This piece carries a robot's tool flange and must bend measurably under up to 50 N and 10 N m, yet survive the wrist's 28 N m. Depths run from the flange's back face. The flange is 75 mm across and has four M4 threads on a radius of 19.3 mm from 22.5°, a 3 mm dowel 18 mm from the centre at 180°, and a 20 mm spigot 2 mm long. Below, the wrist's 63.96 mm spigot ends at 37.1 mm and has eight radial M3 threads at 41.8 mm, from 22.5°, and a 3 mm key pin, 1 mm proud, at 0° and 43.6 mm; a rubber band 8 mm wide covers that seam. Inside goes a 57 mm circuit board on four M3 posts, 18.5 mm from the centre and from 67.5°, and an M8 socket points out at 0°, 22.5 mm down. Strain gauges glued to the spring's flat underside read it, and a 1 mm foam ring, squeezed to 0.7 mm, seals the flange's rim. 4,000 are needed a year.

I make one cup whose floor is the spring, so no joint between spring and wall can creep and upset the reading. It is turned from 6061-T6, 75 mm outside and 60 mm inside, which clears the board.

Four slots, 6 mm wide, leave a hub on four spokes about 3.9 mm wide and 4 mm thick. A tilt of 10 N m puts 10 / 0.052 = 192 N on each of two spokes. The slots' round ends leave a spoke narrowest in its middle, where it hardly bends; the bending is worst 2.4 mm from there, where it is 6.3 mm wide: 192 × 2.4 / (6.3 × 4² / 6) = 27 MPa. At 28 N m it is about 77 MPa, and the narrow middle is sheared with about 34 MPa, both still well under the alloy's yield.

The hub stands 0.7 mm above the rim, so the flange's metal meets only the hub, and its load goes through the spokes. A flat is milled for the socket. The lower end is a sleeve with countersunk holes and a keyway, turned down to 73.6 mm to seat a cover band.

The model, in OpenSCAD:

```openscad
// Sensor housing. A cup whose floor is the flexure: the hub that carries the tool flange hangs on four spokes.
// z = 0 is the tool flange's front face, 11.5 mm above its back face, and z points up, toward the tool.

$fn = 96;
turned_fn = 192;
eps = 0.01;

wrist_3 = 99.6;
small_r = 38;
small_out = 46.3;
foam_gap = 0.7;
band_seat = 1.2;
narrow_band = 8;
spigot_r = 32;
spigot_depth = 4.7;
sleeve_end = 3.6;
wrist_screws = 8;
wrist_head = 5.5;
wrist_screw_r = 36.6;
key_pin = [3, 6];
keyway_depth = 1.5;
keyway_round = 0.75;
key_free = key_pin[0] + 0.02;
flange_r = 37.5;
flange_t = 11.5;
sensor_seam = small_out - wrist_3;
tool_socket_z = -34;
socket_flat = [-43, -27];  // the socket stands on a milled flat
sensor_bore_r = 30;
sensor_floor = -18;
hub_r = 22.5;
hub_bolt_r = 19.3;
spoke_r = 26;
spoke_slot = 6;
spoke_t = 4;
hub_dowel = [-18, 0];
tool_post_r = 18.5;
clearance_3 = 3.4;
clearance_4 = 4.5;

function polar(r, angle) = [r * cos(angle), r * sin(angle)];

function circle_of(r, count, start = 0) = [for (k = [0:count - 1]) polar(r, start + 360 * k / count)];

// Points along an arc, without its last one, so that arcs can be chained.
function arc(r, start, sweep, centre = [0, 0], steps = 48) =
    [for (k = [0:steps - 1]) centre + polar(r, start + sweep * k / steps)];

// A turned shape from its (radius, z) outline.
module turned(points, fn = turned_fn) {
    rotate_extrude($fn = fn) polygon(points);
}

// The (radius, z) corners of a plain ring.
function band(inner, outer, low, high) = [[inner, low], [outer, low], [outer, high], [inner, high]];

// Circles of diameter d.
module discs(places, d) {
    for (place = places) translate(place) circle(d = d);
}

module slot_arc(r, start, sweep, width) {
    end = start + sweep;
    polygon(concat(
        arc(r + width / 2, start, sweep),
        arc(width / 2, end, 180, polar(r, end)),
        arc(r - width / 2, end, -sweep),
        arc(width / 2, start + 180, 180, polar(r, start))
    ));
}

// The end that takes the wrist's spigot, and the seat of the rubber band; here z is 0 at the wrist's screws and runs down.
function sleeve_section(bore, back) =
    let (seat = small_r - band_seat)
    [[seat, back], [seat, sleeve_end], [spigot_r + 0.5, sleeve_end], [spigot_r, sleeve_end - 0.5],
     [spigot_r, -spigot_depth], [bore, -spigot_depth]];

// Eight radial holes, countersunk in the sleeve.
module wrist_holes() {
    head = wrist_head / 2;
    clear = clearance_3 / 2;
    for (k = [0:wrist_screws - 1])
        rotate([0, 0, (k + 0.5) * 360 / wrist_screws])
            translate([wrist_screw_r, 0, 0])
                rotate([0, 90, 0])
                    turned([[0, -6], [clear, -6], [clear, clear - head], [head + 0.5, 0.5], [0, 0.5]], $fn);
}

// In a bore of radius r, on +x.
module keyway(r, low, high) {
    translate([r, 0, low])
        linear_extrude(high - low)
            offset(r = keyway_round)
                square([2 * (keyway_depth - keyway_round), key_free - 2 * keyway_round], center = true);
}

module sensor_end() {
    translate([0, 0, sensor_seam]) rotate([180, 0, 0]) children();
}

hub_bolts = circle_of(hub_bolt_r, 4, 22.5);
tool_posts = circle_of(tool_post_r, 4, 157.5);
spoke_slots = [for (k = [0:3]) [90 * k + 11, 68]];  // start and sweep of the slots between the four spokes

function sensor_housing_section() =
    let (
        sleeve = [for (p = sleeve_section(sensor_bore_r, -narrow_band / 2)) [p[0], sensor_seam - p[1]]],
        rim = -flange_t - foam_gap
    )
    concat(sleeve, [
        [sensor_bore_r, sensor_floor], [10, sensor_floor], [10, -flange_t], [hub_r, -flange_t],
        [hub_r, rim], [flange_r, rim], [flange_r, sleeve[0][1]]
    ]);

module cup() {
    difference() {
        turned(sensor_housing_section());

        translate([0, 0, sensor_floor - eps])
            linear_extrude(-flange_t - sensor_floor + 2 * eps) {
                for (slot = spoke_slots) slot_arc(spoke_r, slot[0], slot[1], spoke_slot);
                discs(hub_bolts, clearance_4);
                discs(tool_posts, 3);
            }

        turned(band(spoke_r - spoke_slot / 2 - 0.2, spoke_r + spoke_slot / 2 + 0.2, sensor_floor + spoke_t, -flange_t));

        translate([0, 0, -flange_t - key_pin[1] / 2 - 0.3])
            linear_extrude(key_pin[1] / 2 + 0.3 + eps)
                discs([hub_dowel], key_free);

        translate([flange_r - 10, 0, tool_socket_z])
            rotate([0, 90, 0])
                cylinder(d = 8, h = 10 + eps);

        translate([flange_r, 0, (socket_flat[0] + socket_flat[1]) / 2])
            cube([2, flange_r, socket_flat[1] - socket_flat[0]], center = true);

        sensor_end() wrist_holes();
        sensor_end() keyway(spigot_r, 0, sleeve_end + eps);
    }
}

cup();
```
